In a finger exoskeleton, a link takes the knuckle's motion to a lever that bends the middle joint.

- Centre distance: 29 mm.
- At one end it turns on a fixed brass post of 3.15 mm diameter, with 1.75 mm of free width between shoulders.
- At the other end it turns on a stainless pin of 2.03 mm, with 1.7 mm between the pin's head and the lever.
- Load: up to 30 N, pulling as the finger closes and pushing as it opens, when the drive stalls against a stiff joint.
- Play at the joints shows up as slack at the fingertip, so keep it under 0.1 mm at each end.
- It works in a channel 8 mm wide, open to the room and near the patient's skin.
- 400 a year.

Both ends turn under load in very little width, so the link should be its own bearing. Phosphor bronze runs on the stainless pin without a bush. The brass post is a poorer partner, since two copper alloys wear each other when dry, so that end needs a thin film of grease to keep its play, of a food-grade kind since the skin is near.

A thickness of 1.5 mm leaves 0.2 mm of side play in the narrower gap. The outline is laser-cut from sheet. The bores are then reamed to 3.2 and 2.1 mm, for 0.05 and 0.07 mm of play, which a laser edge alone would not hold.

The shank is 3 mm wide. The eyes swell to 5.6 and 4.6 mm, so that metal remains round the bores. The weakest section is beside the larger bore: (5.6 - 3.2) x 1.5 = 3.6 mm², or 8 MPa at 30 N. Pressure on the small pin is 30 / (2.1 x 1.5) = 10 MPa. The sizes follow from bearing area and handling more than from strength.

CAD program (FreeCAD, mm):

```python
"""Coupling link."""

import math

import FreeCAD as App
import Part
from FreeCAD import Vector

LINK_T = 1.5
LINK_LENGTH = 29
HUB_R, EYE_R, LINK_W = 2.8, 2.3, 3
JOURNAL_BORE = 3.2
LINK_BORE = 2.1
LINK_EYES = (((0, 0), HUB_R, JOURNAL_BORE), ((0, LINK_LENGTH), EYE_R, LINK_BORE))


def link_outline(eyes, width):
    (_, z0), hub_r, _ = eyes[0]
    (_, z1), eye_r, _ = eyes[1]
    w = width / 2
    y = -LINK_T / 2
    # heights where the bar's sides run into the hub and the eye
    low = z0 + math.sqrt(hub_r**2 - w**2)
    high = z1 - math.sqrt(eye_r**2 - w**2)
    a, b = Vector(w, y, low), Vector(w, y, high)
    c, d = Vector(-w, y, high), Vector(-w, y, low)
    return Part.Face(Part.Wire([
        Part.LineSegment(a, b).toShape(),
        Part.Arc(b, Vector(0, y, z1 + eye_r), c).toShape(),
        Part.LineSegment(c, d).toShape(),
        Part.Arc(d, Vector(0, y, z0 - hub_r), a).toShape(),
    ]))


eyes = LINK_EYES
width = LINK_W

part = link_outline(eyes, width).extrude(Vector(0, LINK_T, 0))
for (x, z), _, bore in eyes:
    part = part.cut(
        Part.makeCylinder(bore / 2, LINK_T + 2, Vector(x, -LINK_T / 2 - 1, z), Vector(0, 1, 0))
    )

result = part
Part.show(result)
```
